- Lid of the motor compartment in a solar toy. Datum: the toy's spin axis, parting plane z = 0, x forward; mm.
- Lower shell: x = -43 to -21.7, y = -15.5 to 26, with a bulge out to y = -17.9 from x = -30.6 to -25.6, which the lid continues. Pegs 2.4 x 3 point up at (-36.4, -12.9) and (-28, 23.4). Catches 7 below the plane at (-43, -1) and (-21.7, 21).
- Motor shaft end: (-31.40, -2.05), z = 8.2. The motor mustn't climb.
- Gear shaft, 1.5 diameter, 3,400 to 8,000 rpm: (-26.00, 5.12), top z = 14, gear hub top z = 8.8.
- Upright circuit board: x = -36.6 to -35.4, y = 3.5 to 22.5, top z = 7.5. Its sockets pass the rear wall at y = 8.4 (5.9 wide) and 16.6 (7.9 wide), up to z = 2.25.
- Front gearbox: two sockets for 3.2 pegs, mouths at z = 13.1, at (-24.4, -4.2) and (-24.4, 11.4).
- A trim block plugs on at z = 14.5: pegs 2.4 x 3 at (-34, -6) and (-34, 8.8).
- 100,000 yearly.

The lid has to hold down a motor, a shaft and a board without a single fastener. I make it one ABS moulding, 14.5 mm high with 1.4 mm walls (1.05 mm in the short front one, over its hook), and let bosses from its roof do the work.

A 2.4 mm boss stops 0.4 mm above the motor's shaft, so motor and pinion can't climb. The gear shaft runs in a 1.65 mm hole whose boss ends 0.4 mm above the gear's hub. The loads there are tiny, so plain ABS serves as the bearing.

Two grooved posts take the board's upper corners over 2.5 mm, with 0.1 mm of play on each face. Notches in the rear wall clear the sockets by 0.2 mm.

Two pegs, 3.2 mm thick, go down into the front gearbox and lock it to this one. Two hooks shut the lid; they hang in line with the walls, so the mould needs no slides. Sockets sunk in the roof take the trim block.

CAD program (CadQuery, mm):

```python
"""Upper box top."""

import math
import cadquery as cq

WALL, RIB_T = 1.4, 1
DRAFT = 1
CORE_DRAFT = 0.6  # bosses, ribs and slots
SEAM = 0.1  # gap between neighbouring shells
PLAY, SHAFT_PLAY, SLIP = 0.2, 0.15, 0.1  # running fit in a moulded hole: of a moulding, of a steel shaft; slip fit of a peg
TIGHT = 0.05
CRUSH_W = 0.4
CRUSH_RAMP = 0.5
PILOT = 0.7
LEAD_IN, FINE_LEAD_IN, SEAT_L = 0.3, 0.2, 3
PEG_D, PEG_L, BOSS_D, SOCKET_FLOOR = 2.4, 3, 4.4, 2  # pegs that close the shells
HOOK_W, HOOK_T, HOOK_CATCH, HOOK_LEAD, HOOK_BARB = 3.6, 1.1, 7, 1.6, 0.5  # hooks that keep the shells shut
BARB_LAND = 0.3
LINE_W, LINE_DEEP, LINE_FROM, DETAIL_R = 1, 0.4, 0.8, 0.8  # panel lines stop short of the parting plane
RING_R = 52.5
MODULE = 0.5
MESH_IN = 0.03  # centres stand closer by this, since the load pushes the gears apart in their play
PINION_Z, FAST_Z, YELLOW_Z, YELLOW_PINION_Z, OUTPUT_Z = 8, 28, 36, 10, 40
YELLOW_2_WAY, YELLOW_1_WAY, FAST_WAY, MOTOR_WAY = 207, 110, 180, 233  # direction of each shaft from the one before
END_FLOAT = 0.4
FAST_LEVEL = 5.2
FAST_HUB_L = 3.6
GEAR_BOSS_D = 4.2
FAST_SHAFT_D = 1.5
MOTOR_L = 12
MOTOR_SHAFT_L = 4.8
MOTOR_LEVEL = -8.6
BOARD = (19, 15, 1.2)
BOARD_X, BOARD_Y = -36.6, 13  # its parts side, and its middle
BOARD_POST, BOARD_GRIP = (3.4, 2.8), 2.5
PH_PITCH = 2
PH_END = 1.95
PH_DEPTH = 4.5
PANEL_SOCKET_Y, BATTERY_SOCKET_Y = -4.6, 3.6
BOX_H = 14.5  # above the parting plane
BOX_ROUND, WAIST_X, WAIST_GAP = 3, -21.5, 0.4
LOWER_HALF = 16.8
UPPER_REAR_X, UPPER_NEAR_Y, UPPER_FAR_Y = -43, -15.5, 26
UPPER_PLAN = [(UPPER_REAR_X, UPPER_NEAR_Y, 3.6), (-25.6, UPPER_NEAR_Y, 4), (-14, -2, 4), (-14, UPPER_FAR_Y, 4), (UPPER_REAR_X, UPPER_FAR_Y, 3.6)]
UPPER_HOOKS = [((UPPER_REAR_X, -1), 180), ((WAIST_X - WAIST_GAP / 2, 21), 0)]
UPPER_PEGS = [(-36.4, -12.9), (-28, 23.4)]
WAIST_PEGS = [(-24.4, -4.2), (-24.4, 11.4)]
WAIST_PEG_D = 3.2
UPPER_SEAM_X, CHEST_X, CHEST_OUT, CHEST_H = -33, (-30.6, -25.6), 2.4, 9
BLOCK_Y = (-10.4, 13.5)
BLOCK_PEGS = [(-34, -6), (-34, 8.8)]


def polar(radius, angle, about=(0, 0)):
    return (about[0] + radius * math.cos(math.radians(angle)), about[1] + radius * math.sin(math.radians(angle)))


YELLOW_2_AT = polar(MODULE * (OUTPUT_Z + YELLOW_PINION_Z) / 2 - MESH_IN, YELLOW_2_WAY)
YELLOW_1_AT = polar(MODULE * (YELLOW_Z + YELLOW_PINION_Z) / 2 - MESH_IN, YELLOW_1_WAY, YELLOW_2_AT)
FAST_AT = polar(MODULE * (YELLOW_Z + PINION_Z) / 2 - MESH_IN, FAST_WAY, YELLOW_1_AT)
MOTOR_AT = polar(MODULE * (FAST_Z + PINION_Z) / 2 - MESH_IN, MOTOR_WAY, FAST_AT)


def outline(points):
    """A polygon; the third number of each point rounds that corner."""
    face = cq.Face.makeFromWires(cq.Wire.makePolygon([cq.Vector(x, y, 0) for x, y, _ in points], close=True))
    for x, y, radius in points:
        corner = min(face.Vertices(), key=lambda v: (v.Center() - cq.Vector(x, y, 0)).Length)
        face = face.fillet2D(radius, [corner])
    return face.outerWire()


def block(xs, ys, z0, z1, angle=0):
    """A rectangle between two values of x and two of y at z0, drawn to z1 and narrowing by the draft angle."""
    width, depth, length = abs(xs[1] - xs[0]), abs(ys[1] - ys[0]), abs(z1 - z0)
    if angle < 0:  # drawn from its wide end
        spread = 2 * length * math.tan(math.radians(-angle))
        width, depth = width + spread, depth + spread
        z0, z1, angle = z1, z0, -angle
    plane = cq.Plane(origin=(sum(xs) / 2, sum(ys) / 2, z0), xDir=(1, 0, 0), normal=(0, 0, math.copysign(1, z1 - z0)))
    return cq.Workplane(plane).rect(width, depth).extrude(length, taper=angle)


def turned(profile, at=(0, 0)):
    """A body of revolution about an upright axis, from (radius, z) corners."""
    return cq.Workplane("XZ", origin=(*at, 0)).polyline(profile).close().revolve(360, (0, 0, 0), (0, 1, 0))


def peg(at, diameter, z0, z1, lead=LEAD_IN):
    """A peg from z0 to its chamfered tip at z1."""
    r, back = diameter / 2, math.copysign(lead, z1 - z0)
    return turned([(0, z0), (r, z0), (r, z1 - back), (r - lead, z1), (0, z1)], at)


def bore(at, diameter, z0, z1, lead=LEAD_IN, seat=SEAT_L):
    """A hole from its chamfered mouth at z0 to z1. A deep one is straight only over its seat, at the far end, and has draft elsewhere."""
    r, way = diameter / 2, math.copysign(1, z1 - z0)
    rest = max(abs(z1 - z0) - seat, 0)
    taper = rest * math.tan(math.radians(CORE_DRAFT))
    if rest < 0.5:
        wall = [(r + lead, z0), (r, z0 + way * lead), (r, z1)]
    else:
        wall = [(r + taper + lead, z0), (r + taper, z0 + way * lead), (r, z1 - way * seat), (r, z1)]
    return turned([(0, z0), *wall, (0, z1)], at)


def boss(at, diameter, tip, root):
    """A round boss of that diameter at its tip, which widens toward its root."""
    r = diameter / 2
    foot = r + abs(root - tip) * math.tan(math.radians(CORE_DRAFT))
    return turned([(0, tip), (r, tip), (foot, root), (0, root)], at)


def crush_ribs(at, diameter, z0, z1, tight=TIGHT):
    """Ribs in a slip fit, which grip a peg or shaft of this size: from their ramps at z0 to z1."""
    land, back = (diameter - tight) / 2, diameter / 2 + SLIP
    bars = cq.Workplane("XY", origin=(*at, z0)).polarArray(land, 90, 360, 3).rect(RIB_T, CRUSH_W).extrude(z1 - z0)
    ring = turned([(back, z0), (land, z0 + math.copysign(CRUSH_RAMP, z1 - z0)), (land, z1), (back, z1)], at)
    return ring.intersect(bars)


def peg_socket(at, diameter, z0, z1, pilot=PILOT):
    """The hole for a peg, from its mouth at z0: the peg slips in, and three ribs grip its end. A long boss is cored on to z1."""
    way, deep = math.copysign(1, z1 - z0), abs(z1 - z0) > PEG_L + LEAD_IN
    seat = z0 + way * PEG_L if deep else z1
    hole = bore(at, diameter + SLIP, z0, seat, FINE_LEAD_IN).cut(crush_ribs(at, diameter, z0 + way * pilot, seat))
    if deep:
        r = (diameter - SLIP) / 2
        end = r - abs(z1 - seat) * math.tan(math.radians(CORE_DRAFT))
        hole = hole.union(turned([(0, seat), (r, seat), (end, z1), (0, z1)], at))
    return hole


def hook(width=HOOK_W, catch=HOOK_CATCH, reach=HOOK_BARB):
    """It hangs in line with the wall. Its barb points out, clear of all above it, so that the mould draws straight."""
    lean, tip = catch * math.tan(math.radians(CORE_DRAFT)), catch + HOOK_LEAD
    barb = lean + reach
    return (
        cq.Workplane("XZ")
        .polyline([(-HOOK_T, 0), (0, 0), (lean, -catch), (barb, -catch), (barb, -catch - BARB_LAND), (0, -tip), (SEAM - HOOK_T, -tip)])
        .close()
        .extrude(width, both=True)
        .intersect(block((-2 * HOOK_T, 2 * HOOK_T), (-width / 2, width / 2), 0, -tip, CORE_DRAFT))
    )


def box_body(under=0.0):
    plan = outline(UPPER_PLAN)
    if under:
        plan = plan.offset2D(-under)[0]
    body = cq.Workplane(obj=plan).toPending().extrude(BOX_H - under, taper=DRAFT)
    return body.faces(">Z").edges().fillet(BOX_ROUND - under)


def socket_width(ways):
    return PH_PITCH * (ways - 1) + 2 * PH_END


floor = BOX_H - WALL
board_xs = (BOARD_X - SEAM, BOARD_X + BOARD[2] + SEAM)

# the seam across the near shoulder
seam = block(
    (UPPER_SEAM_X - LINE_W / 2, UPPER_SEAM_X + LINE_W / 2), (UPPER_NEAR_Y - 1, BLOCK_Y[0]), LINE_FROM, BOX_H + 1, -CORE_DRAFT
).cut(box_body(LINE_DEEP))

chest_ys = (UPPER_NEAR_Y - CHEST_OUT, UPPER_NEAR_Y + 1)
chest_plan = outline([(CHEST_X[i], chest_ys[j], DETAIL_R) for i, j in ((0, 0), (1, 0), (1, 1), (0, 1))])
chest = cq.Workplane(obj=chest_plan).toPending().extrude(CHEST_H, taper=DRAFT)

skin = (
    box_body()
    .intersect(block((-RING_R, WAIST_X - WAIST_GAP / 2), (-RING_R, RING_R), 0, BOX_H + 2, CORE_DRAFT))
    .cut(seam)
    .union(chest)
)
for at in BLOCK_PEGS:
    skin = skin.cut(peg_socket(at, PEG_D, BOX_H, BOX_H - PEG_L))

room = (
    box_body(WALL)
    .cut(block((WAIST_X - WALL, 0), (LOWER_HALF - WALL, RING_R), BOX_H, 0, CORE_DRAFT))
    .union(
        block(
            (CHEST_X[0] + WALL, CHEST_X[1] - WALL),
            (UPPER_NEAR_Y - CHEST_OUT + WALL, UPPER_NEAR_Y + 2 * WALL),
            0,
            CHEST_H - WALL,
            DRAFT,
        )
    )
)
for at in UPPER_PEGS:
    room = room.cut(boss(at, BOSS_D, 0, BOX_H))
for at in BLOCK_PEGS:
    room = room.cut(boss(at, BOSS_D, BOX_H - PEG_L, BOX_H))
room = room.cut(boss(MOTOR_AT, PEG_D, MOTOR_LEVEL + MOTOR_L + MOTOR_SHAFT_L + END_FLOAT, BOX_H))  # keeps motor and pinion down

shell = skin.cut(room)
for at in UPPER_PEGS:
    shell = shell.cut(peg_socket(at, PEG_D, 0, BOX_H - SOCKET_FLOOR))
for at, outward in UPPER_HOOKS:
    shell = shell.union(hook().rotate((0, 0, 0), (0, 0, 1), outward).translate((*at, 0)))
for at in WAIST_PEGS:
    shell = shell.union(peg(at, WAIST_PEG_D, floor, floor - (PEG_L + LEAD_IN)))

tip = FAST_LEVEL + FAST_HUB_L + END_FLOAT
shell = shell.union(boss(FAST_AT, GEAR_BOSS_D, tip, floor))
shell = shell.cut(bore(FAST_AT, FAST_SHAFT_D + SHAFT_PLAY, tip, BOX_H, FINE_LEAD_IN))

for way in (1, -1):  # grooved posts for the board's corners
    end = BOARD_Y + way * BOARD[0] / 2
    x, y = sum(board_xs) / 2, end - way * SEAM
    post = block(
        (x - BOARD_POST[0] / 2, x + BOARD_POST[0] / 2),
        (y - BOARD_POST[1] / 2, y + BOARD_POST[1] / 2),
        BOARD[1] / 2 - BOARD_GRIP,
        floor,
        -CORE_DRAFT,
    )
    groove = block(board_xs, (end + way * PLAY, end - way * BOARD_POST[1]), 0, BOARD[1] / 2 + END_FLOAT)
    shell = shell.union(post.cut(groove))

for y, ways in ((PANEL_SOCKET_Y, 2), (BATTERY_SOCKET_Y, 3)):
    shell = shell.cut(
        cq.Workplane("XY", origin=(UPPER_REAR_X, BOARD_Y + y, 0))
        .rect(3 * WALL, socket_width(ways) + 2 * PLAY)
        .extrude(PH_DEPTH / 2 + PLAY)
    )

result = shell
```
